Each sprung drive wheel of an indoor robot rides on two vertical 12 mm steel rods, and this piece ends its upward travel softly, once per rod, 6,000 a year. Measured down from the fixed plate at the rod's top, the sliding spring seat has its upper face at 67.85 mm at rest and must be stopped after rising 10 mm; that face is a ring from 12.5 to 19.4 mm in diameter. The tyre turns under the same plate, its top 19 mm below it at rest. A coil spring of 21.6 mm inside diameter surrounds the rod all the way and mustn't be touched, the piece must stay up against the plate by itself, and it takes about 125 N when the wheel carries half the loaded robot, with sharper knocks at door strips.

The stop must cushion a knock, fit between rod and spring, and hold itself up. A plain rubber tube does all three, cut to length from extruded NBR, and a rigid tube turned from acetal bar fills the room above it, so no mould is needed.

The length of the two together follows from the travel: 67.85 - 10 = 57.85 mm. The rubber's bore is 11 mm on a 12 mm rod, so the rubber is stretched by 9% and grips where it is pushed. Its outside is 18 mm and grows to about 18.6 mm on the rod, which leaves 1.5 mm to the spring all round until it is squeezed.

The rubber's cross-section is 159 mm², so 125 N presses it with 0.8 MPa, which it can take again and again.

But a rubber tube of the full 57.85 mm gives too much. At 70 Shore A, with a modulus of about 5.5 MPa, 0.8 MPa squeezes it by 14%, or 8 mm, so the wheel rises about 18 mm instead of 10, and a sharper knock drives the tyre against the plate. So the rubber is only 20 mm long, and an acetal tube 37.85 mm long, 12.5 mm in bore and 18 mm outside, stands between it and the plate. The seat meets the rubber after 10 mm, and 14% of 20 mm is about 3 mm, so under 125 N the wheel rises about 13 mm and the tyre stays 6 mm off the plate. Twice that force squeezes the rubber by about 6 mm, which still leaves 3 mm. But rubber keeps its volume, so it then swells to about 20.8 mm, which leaves only 0.4 mm to the spring, and less at the middle, where it bulges most. So the first one is pressed with 250 N on a rod inside its spring; if it touches, its outside must come down to 17 mm. The acetal tube slides on after the rubber, whose grip holds it up. It is a piece of its own, one per rod, and is asked of the suspension's designer in that size.

The model, in build123d, is of the rubber alone:

```python
"""Bump stop."""

from build123d import *

TOP_Z = 197
TRAVEL = 10
BRIDGE_T = 6
BUSH_L = 57
BUSH_SLEEVE, SLEEVE_PLAY = (25, 22, 22.5), 0.5  # sleeve round the bearing that slides on the rod: outside, bore, length; then its end play
YOKE_Z = 89
YOKE_T = 20.3
SEAT_H = 7
STOP_D = 18
STOP_BORE = 11
SPACER_L = 37.85  # rigid acetal tube between the rubber and the plate; rubber all the way would give 8 mm under 125 N
BRIDGE_Z = TOP_Z - BRIDGE_T
BUSH_Z = YOKE_Z + (YOKE_T - BUSH_SLEEVE[2] - SLEEVE_PLAY - BUSH_L) / 2
SEAT_Z = BUSH_Z + BUSH_L
BUMP_STOP_L = BRIDGE_Z - TRAVEL - SEAT_Z - SEAT_H - SPACER_L


def turned(*outline):
    """A round piece from its half section, as (diameter, z)."""
    with BuildPart() as piece:
        with BuildSketch(Plane.XZ):
            Polygon(*[(d / 2, z) for d, z in outline], align=None)
        revolve(axis=Axis.Z)
    return piece.part


d = STOP_D
bore = STOP_BORE
length = BUMP_STOP_L

result = turned((bore, 0), (d, 0), (d, length), (bore, length))
```
